- Insulating tube of a sealed 12 kV vacuum switch. It keeps the live ends apart and stays vacuum-tight for 20 years. Heights run from its lower end face, z = 0.
- A steel cap closes each end. Its edge, 81 mm across outside and 0.4 mm thick, is brazed to the end face near 750 °C.
- Clearance outside between the caps: at least 120 mm.
- The outside is cast in epoxy over a silicone cushion, in a room 95 mm across.
- A floating copper shield enters from below and must be held by the tube. Its neck is 68 mm across and grips a support between z = 81 and 87. Below that it is 74 mm across; above, it goes in no wider than the neck and is rolled out to 74 mm after fitting.
- Metal rings 71 mm across reach 6 mm into both ends.
- 20,000 a year.

The tube must insulate, hold vacuum and survive brazing, so it is alumina, pressed isostatically, turned green and fired. Its length of 132 mm gives a tenth more than the clearance asked.

The 76 mm bore leaves 1 mm round the shield's widest places and 2.5 mm round the end rings. With a 5 mm wall the outside is 86 mm, which leaves room for the cushion.

The shield hangs on a rib of the tube itself, 6 mm high, so no extra joint breaks the wall. Its 69 mm bore leaves 0.5 mm all round the neck. That absorbs a firing scatter of 1%, about 0.7 mm across, and the rib needs no grinding. Its roots have R1.5 against cracking, and its crest is rounded by 0.3 mm.

Only the end faces are ground, then metallised for the braze. Chamfers of 0.5 mm leave a flat ring from 77 to 85 mm, so the cap's edge stands 2 mm inside its outer border.

The part in CadQuery (millimetres):

```python
"""Envelope. The rib in its bore carries the main shield."""

import cadquery as cq

EDGE = 0.3
ENVELOPE_D, ENVELOPE_H, ENVELOPE_EDGE = 86, 132, 0.5
ENVELOPE_BORE = 76
RIB_BORE, RIB_Z, RIB_H, RIB_ROOT = 69, 81, 6, 1.5

outer, bore, rib = ENVELOPE_D / 2, ENVELOPE_BORE / 2, RIB_BORE / 2
ends = [(bore, 0), (outer, 0), (outer, ENVELOPE_H), (bore, ENVELOPE_H)]
roots, crest = [[(r, RIB_Z + RIB_H), (r, RIB_Z)] for r in (bore, rib)]
root_corners = cq.selectors.BoxSelector(
    (bore - 1, RIB_Z - 1, -1), (bore + 1, RIB_Z + RIB_H + 1, 1)
)

section = (
    cq.Sketch()
    .polygon([*ends, roots[0], *crest, roots[1], ends[0]])
    .vertices("<Y or >Y")
    .chamfer(ENVELOPE_EDGE)
    .reset()
    .vertices(root_corners)
    .fillet(RIB_ROOT)
    .reset()
    .vertices("<X")
    .fillet(EDGE)
    .reset()
)
envelope = cq.Workplane("XZ").placeSketch(section).revolve(360, (0, 0, 0), (0, 1, 0))

result = envelope
```
